At the tip of a robot's track arm runs an idler wheel. Its axle stands between the arm plate and an outer cover, and shifts to tension the track.

Distances from the arm plate's outer face:
- Arm plate: a 9 mm slot lets the axle travel 14 mm. An M8 screw through it reaches 12 mm past the face and clamps the axle.
- Cover: inner face at 51 mm, held by an M10 screw that reaches 12 mm in.
- Two 6002 bearings (15 mm bore, 9 mm wide) at 7 to 16 and 30 to 39 mm, with a spacer between their inner rings.
- A tension cam lies on the plate, 4 mm thick. It pushes the axle from a point 13 mm off the axle's centre line.
- Wheel load: up to 1 kN, centred at 23 mm.
- Water, grit and washing down. 800 a year.

Turned from one bar of 304, since it lives in grit and water and the cam rubs on it.

A foot 26 mm across and 4 mm thick lies on the arm plate. Its rim is what the cam pushes, and its width steadies the axle when the M8 screw clamps it. A 19 mm shoulder then sets the first bearing at 7 mm. The journal is 15.01 mm for a light press, and a circlip groove at 39 mm keeps the second bearing on.

The load bends the axle most where the journal leaves the shoulder. If the cover gave no support, 1,000 N × 16 mm acts on a 15 mm section with an 8 mm thread inside: 16,000/304 = 53 MPa, about a quarter of the steel's yield.

Both ends are tapped, M8 for 14 mm and M10 for 14.5 mm, so neither screw bottoms. About 11 mm of solid metal stays between the holes.

The model, in FreeCAD:

```python
"""Idler axle."""

import FreeCAD as App
import Part
from FreeCAD import Vector
from math import radians, tan

Z = Vector(0, 0, 1)
PITCH = {8: 1.25, 10: 1.5}
DRILL_POINT = 140
LEAD_IN = 0.5


def tap_drill(size):
    return round((size - PITCH[size]) * 10 + 0.01) / 10


def turned(outline):
    """A solid of revolution about Z from its outline, counter-clockwise in (r, z)."""
    points = [Vector(r, 0, z) for r, z in outline]
    section = Part.Face(Part.makePolygon(points + points[:1]))
    return section.revolve(Vector(0, 0, 0), Z, 360)


def blind_tapped(at, along, d, depth):
    """The tool for a blind tapped hole."""
    r, core = d / 2, tap_drill(d) / 2
    deep = depth + 3 * PITCH[d]
    tool = turned([(0, -0.01), (r, -0.01), (r, depth), (core, depth), (core, deep),
                   (0, deep + core / tan(radians(DRILL_POINT / 2)))])
    tool.Placement = App.Placement(at, App.Rotation(Z, along))
    return tool


# bearing 6002
BEARING_BORE = 15
BEARING_WIDTH = 9
JOURNAL_R = (BEARING_BORE + 0.01) / 2  # k5
CIRCLIP = (14.3, 1, 2.2)  # DIN 471: groove, thickness, breadth

ARM_Z = 12
ARM_T = 8
CAP_Z = 73
CAP_T = 6
COVER_Z = CAP_Z + CAP_T - ARM_T
CAM_T = 4
AXLE_FOOT_R = 13
FOOT_CHAMFER = 0.3
SPAN = COVER_Z - ARM_Z - ARM_T  # between the arm plate and its cover
IDLER_BEARING_Z = (6, 29)
AXLE_SHOULDER = 19

groove_r = CIRCLIP[0] / 2
groove_start = IDLER_BEARING_Z[1] + 1 + BEARING_WIDTH
groove_end = groove_start + CIRCLIP[1] + 0.1

AXLE = [
    (0, 0),
    (AXLE_FOOT_R - FOOT_CHAMFER, 0),
    (AXLE_FOOT_R, FOOT_CHAMFER),
    (AXLE_FOOT_R, CAM_T - FOOT_CHAMFER),
    (AXLE_FOOT_R - FOOT_CHAMFER, CAM_T),
    (AXLE_SHOULDER / 2, CAM_T),
    (AXLE_SHOULDER / 2, IDLER_BEARING_Z[0] + 1),
    (JOURNAL_R, IDLER_BEARING_Z[0] + 1),
    (JOURNAL_R, groove_start),
    (groove_r, groove_start),
    (groove_r, groove_end),
    (JOURNAL_R, groove_end),
    (JOURNAL_R, SPAN - LEAD_IN),
    (JOURNAL_R - LEAD_IN, SPAN),
    (0, SPAN),
]
AXLE_HOLES = [
    blind_tapped(Vector(0, 0, 0), Z, 8, 14),
    blind_tapped(Vector(0, 0, SPAN), -Z, 10, 14.5),
]

result = turned(AXLE)
for hole in AXLE_HOLES:
    result = result.cut(hole)

Part.show(result)
```
